This piece fixes a microscope's upright pillar to its base. Heights are from the base's machined seat, a round recess 45.5 mm across and 1 mm deep. Three M4 screws come up through the seat on a 37.5 mm circle and reach 9 mm above it. The pillar is 31.94 mm across; its lower end is an M30 x 1.5 stub, 17 mm long up to a square shoulder, with the last 3 mm relieved. The joint must stand square and bear 10 N m of tilting, from the head's weight and a push at the top of the screen. 3,000 are needed a year, for indoor use.

The pillar should seat on its shoulder, not on the end of its thread. I make the threaded bore 18 mm deep, so the 17 mm stub stops 1 mm short of the base while the shoulder lands on the step. Above the step a plain 32.05 mm bore, 6 mm deep, guides the pillar with 0.11 mm of play and hides the joint.

At 45 mm across the wall round the thread is 7.5 mm, and the screw circle runs down its middle. The M4 holes are blind, tapped 11 mm deep for 9 mm of screw. Under 10 N m the most heavily pulled screw takes about 200 N, which aluminium threads of that length hold easily. So it is turned from 6061 bar, bore and step in one chucking, then drilled, tapped and anodised black.

CAD program (OpenSCAD, mm):

```openscad
// Pillar socket.

$fn = 96;

COARSE = 0.7;  // thread pitch of M4
PILLAR_D = 32;
PILLAR_THREAD = 30;
SOCKET_D = 45;
SOCKET_H = 24;
SOCKET_SEAT = 18;
SOCKET_HOLES = [0, 120, 240];
SOCKET_HOLES_R = 18.75;
SOCKET_TAP = 11;
eps = 0.01;


module hole(d, depth) {
    translate([0, 0, -eps])
        cylinder(d = d, h = depth + eps);
}


// A tapped hole, drilled three pitches deeper than its thread.
module blind_thread(d, depth) {
    hole(d, depth);
    hole(d - COARSE, depth + 3 * COARSE);
}


module socket_blank() {
    fit = PILLAR_D + 0.05;
    bottom_chamfer = 0.3;
    top_chamfer = 1;
    seat_chamfer = 0.3;

    rotate_extrude()
        polygon([
            [PILLAR_THREAD / 2, 0],
            [SOCKET_D / 2 - bottom_chamfer, 0],
            [SOCKET_D / 2, bottom_chamfer],
            [SOCKET_D / 2, SOCKET_H - top_chamfer],
            [SOCKET_D / 2 - top_chamfer, SOCKET_H],
            [fit / 2 + seat_chamfer, SOCKET_H],
            [fit / 2, SOCKET_H - seat_chamfer],
            [fit / 2, SOCKET_SEAT],
            [PILLAR_THREAD / 2, SOCKET_SEAT]
        ]);
}


difference() {
    socket_blank();
    for (a = SOCKET_HOLES)
        rotate(a)
            translate([0, -SOCKET_HOLES_R, 0])
                blind_thread(4, SOCKET_TAP);
}
```
